A small toy tank has a lit headlamp at each side of its nose. This is the left one. Heights are from a level 18 below the wheel axles, widths from the tank's centre plane, in mm.

- It fills a window in the 1.4 mm body wall, which is cut 0.04 larger all round than this outline: from 11.5 to 26.7 sideways and 23.8 to 29.2 up, with a curved top and a pointed outer corner.
- Its face continues the nose, which leans back about 22° there and turns outward by about 10°.
- A 3 mm white LED behind it points forward, 18.5 sideways and 26.4 up. Its tip is about 3.5 behind the nose's surface.
- Ribs inside the body will be shaped to its back.
- It goes in from the front, must glow amber, and must survive a 1 m drop nose first.
- 100,000 a year.

The lamp has to pass light and take a knock on the nose, so it is injection moulded in amber polycarbonate, which is tough as well as clear.

The outline runs straight back along the tank. The lamp can then be pushed in from the front, and the mould opens the same way without slides. It is 0.04 mm smaller all round than its window, enough for cement. The face is the body's own surface, so no edge stands out.

The back is flat, turned 11° and pitched 22° to follow the nose. That keeps the lamp near one thickness, about 2.5 mm at its middle, and gives the ribs a plain face to stop it. The back also stands behind the 1.4 mm wall, so the gate's mark on the edge there touches nothing. The LED's tip stays just short of it.

CAD program (build123d, mm):

```python
"""Left headlamp."""

import functools
import math
from build123d import *

HALF_W = 30.0
SEAM = 20.5
NOSE, TAIL = -60.5, 58.5
ROOF = ((NOSE, SEAM), (-60, 25), (-58.2, 29.5), (-55.2, 33.5), (-49.5, 37.5), (-41.5, 40.2), (-30, 41.8), (-15, 42.5),
        (0, 42.3), (15, 41.2), (30, 39), (42, 36.3), (50.5, 33.3), (55.5, 29.5), (58, 25), (TAIL, SEAM))
CROWN, BOW, EDGE_R, BODY_DRAFT = 0.15, 0.05, 5.5, 1.5  # crown and bow: the share of height and length lost at the sides
HEADLAMP = ((((11.5, 23.8), (25, 23.8)), ((25, 23.8), (25.7, 26.6), (26.7, 29.2)), ((26.7, 29.2), (22, 29), (17.5, 28.4)),
             ((17.5, 28.4), (13.7, 26.9), (11.5, 24.3)), ((11.5, 24.3), (11.5, 23.8))), (19, -55.5, 26.4), 11, 22)


def figure(edges):
    """A face from lines (two points) and arcs (three points)."""
    return Face(Wire([Edge.make_line(*e) if len(e) == 2 else Edge.make_three_point_arc(*e) for e in edges]))


def closed(points):
    """A spline through the points, closed by a straight line."""
    return Wire([Edge.make_spline(points, parameters=list(range(len(points)))), Edge.make_line(points[-1], points[0])])


@functools.cache
def hull(profile, inset=0.0):
    """The body above the seam, from its centre-line profile ROOF, or the room so far inside it. It runs on past the seam."""
    way, lean = (1 if profile is ROOF else -1), math.tan(math.radians(BODY_DRAFT))
    line = Edge.make_spline(profile, [(lean, way, 0), (lean, -way, 0)], scale=False)
    spots = [(line @ (k / 48), line % (k / 48)) for k in range(49)]
    spots = [(spots[0][0] - spots[0][1] * 3, spots[0][1]), *spots, (spots[-1][0] + spots[-1][1] * 3, spots[-1][1])]
    flat = HALF_W - EDGE_R
    rows = [(flat * k / 10, 0) for k in range(10)] + [(flat, math.radians(a)) for a in (0, 20, 40, 60, 82)]
    sections = []
    for side, (start, turn) in [(-1, r) for r in rows[:0:-1]] + [(1, r) for r in rows]:
        out = ((start + EDGE_R * math.sin(turn)) / HALF_W) ** 2
        x, depth, points = start + (EDGE_R - inset) * math.sin(turn), EDGE_R - (EDGE_R - inset) * math.cos(turn), []
        for p, t in spots:
            y = p.X * (1 - BOW * out) + way * t.Y * depth
            z = SEAM + (p.Y - SEAM) * (1 - CROWN * out * (way > 0)) - way * t.X * depth
            points.append((side * x * (1 - way * (z - SEAM) * lean / HALF_W), y, z))
        sections.append(closed(points))
    return Solid.make_loft(sections)


def back_plane(insert):
    """The lamp's flat back; its normal points out of the body."""
    _, origin, yaw, pitch = insert
    yaw, pitch = math.radians(yaw), math.radians(pitch)
    return Plane(origin=origin, z_dir=(math.sin(yaw) * math.cos(pitch), -math.cos(yaw) * math.cos(pitch), math.sin(pitch)))


def window(insert, play=0.0, behind=0.0):
    """An insert's outline, run along the tank from outside to its back."""
    outline, plane = figure(insert[0]), back_plane(insert)
    if insert is not HEADLAMP:
        outline = outline.fillet_2d(0.6, outline.vertices())
    if play:
        outline = Face(outline.outer_wire().offset_2d(play, Kind.INTERSECTION))
    end = math.copysign(1, plane.origin.Y)
    prism = Solid.extrude(Plane.XZ.offset(-70 * end) * outline, (0, -30 * end, 0))
    return prism.split(plane.offset(-behind), Keep.TOP)


with BuildPart() as lamp:
    add(window(HEADLAMP) & hull(ROOF))

result = lamp.part
```
